Each roller of a tracked pool robot is an ABS tube that carries a brush. At its outer end we need a hub that joins it to a toothed pulley and supports the track's inner edge. Four a robot, 12,000 a year.

Distances run outward from the tube's end, on its axis.
- Tube: 60 outside, 55.6 bore, narrowing inward by 0.55° a side.
- Pulley: its face lies at 16, and its own hub, 17.9 across, reaches in to 13.5. Three 3.9 thread-forming screws come through it on a 34.4 circle, with their points at 3.5.
- Track: its inner edge runs at 13.5 on a seat of 32 radius. It has 18 cogs a turn, 3 deep and 5 wide at the root, and must not wander inward.

Peak torque is 3.9 N m. The floor is 49 below the axis; stay 5 clear of it. Everything runs flooded and must drain.

Because the tube is ABS, an ABS hub can be solvent-cemented into it, with no screws through a 2.2 wall. The spigot is 12 long with about 0.05 of play. At 3.9 N m the joint sees 3,900 / (2,096 mm² × 27.8 mm) = 0.07 MPa.

Outside the tube a drum of 34.6 radius ends at 13. Its face stands 2.5 above the track's seat and stops the track from wandering. The seat fills the last 3, with 18 notches for the cogs. A ring-shaped hollow under the drum avoids a thick lump that would sink on cooling.

The web is 3 thick and lies against the pulley. Its 18.2 hole centres the pulley's hub. Three bosses run back from it to 2, so the screws hold over 12.5. Three 8 holes between them let water through. The mould parts at the drum: one half forms the spigot and bosses, the other the hollow, notches and screw holes.

The part in CadQuery (millimetres):

```python
"""Wheel hub. The drum beside the track. Its spigot is cemented in the tube, and its web takes the pulley.

x runs outward on the roller's axis from the robot's middle; the tube's end lies at x = 195.
"""

import math
import cadquery as cq

WALL = 3
DRAFT = math.tan(math.radians(1))
FINE = math.tan(math.radians(0.55))  # draft in bores, on ribs and on seats
PILOT = 3.1
BOSS = 8.6
DRUM_R, DRUM_X0, DRUM_X1, RIM_R = 34.6, 195, 208, 32
TUBE_BORE = 27.8
LANE_X = 211
WHEEL_SCREW_R = 17.2
TRACK_GRIP = 1
NOTCHES = 18
COG_H = 2


def pin(start, end, d, end_d):
    """A tapered round boss or hole between two points."""
    way = cq.Vector(*end) - cq.Vector(*start)
    return cq.Solid.makeCone(d / 2, end_d / 2, way.Length, cq.Vector(*start), way)


def boss(tip, root, d):
    """A boss that is d across at its tip and grows by its draft toward its root."""
    return pin(tip, root, d, d + 2 * FINE * math.dist(tip, root))


def cored(mouth, floor, d):
    """A cored hole that is d across at its mouth and narrows by its draft."""
    return pin(mouth, floor, d, d - 2 * FINE * math.dist(mouth, floor))


def polar(r, degrees):
    return r * math.cos(math.radians(degrees)), r * math.sin(math.radians(degrees))


def rim_notches(x0, x1):
    """The gaps in a wheel's rim that the track's cogs lie in; they widen from x0 to x1."""
    floor = RIM_R - TRACK_GRIP - COG_H - 0.3

    def outline(more):
        return [(-2.1 - more, more - floor), (2.1 + more, more - floor), (3.8 + more, -RIM_R - 0.5), (-3.8 - more, -RIM_R - 0.5)]

    notch = (
        cq.Workplane("YZ", origin=(x0, 0, 0))
        .polyline(outline(0)).close()
        .workplane(offset=x1 - x0)
        .polyline(outline(DRAFT * abs(x1 - x0))).close()
        .loft(ruled=True)
    )
    return [notch.rotate((0, 0, 0), (1, 0, 0), 360 * k / NOTCHES) for k in range(NOTCHES)]


def wheel_screws():
    return [polar(WHEEL_SCREW_R, 90 + 120 * k) for k in range(3)]


start, web, bore = DRUM_X0 - 12, LANE_X - WALL, TUBE_BORE - 2.5
hub = (
    cq.Workplane("XY")
    .polyline([
        (start, bore), (start, TUBE_BORE - 0.7), (start + 0.6, TUBE_BORE - 0.16), (DRUM_X0, TUBE_BORE - 0.04),
        (DRUM_X0, DRUM_R - 2.6), (DRUM_X0 + 0.6, DRUM_R - 2), (DRUM_X0 + 2, DRUM_R - 1.9), (DRUM_X0 + WALL, DRUM_R),
        (DRUM_X1, DRUM_R - 0.12), (DRUM_X1, RIM_R), (LANE_X, RIM_R),
        (LANE_X, RIM_R - 1.5), (DRUM_X0 + WALL, RIM_R - 1.65), (DRUM_X0 + WALL, bore + 2.3), (LANE_X, bore + 2.15),
        (LANE_X, 9.1), (web, 9.1), (web, bore - 0.25),
    ])
    .close()
    .revolve(360, (0, 0, 0), (1, 0, 0))
)
for notch in rim_notches(DRUM_X1, LANE_X + 1):
    hub = hub.cut(notch)

# screw bosses and drain holes in the web
for y, z in wheel_screws():
    hub = hub.union(boss((web - 11, y, z), (web + 1, y, z), BOSS - 0.6))
    hub = hub.cut(cored((LANE_X + 1, y, z), (web - 12, y, z), PILOT + 0.1))
drains = (
    cq.Workplane("YZ", origin=(web - 1, 0, 0))
    .pushPoints([(-y, -z) for y, z in wheel_screws()])
    .circle(8 / 2)
    .extrude(WALL + 2)
)
hub = hub.cut(drains)

result = hub
```
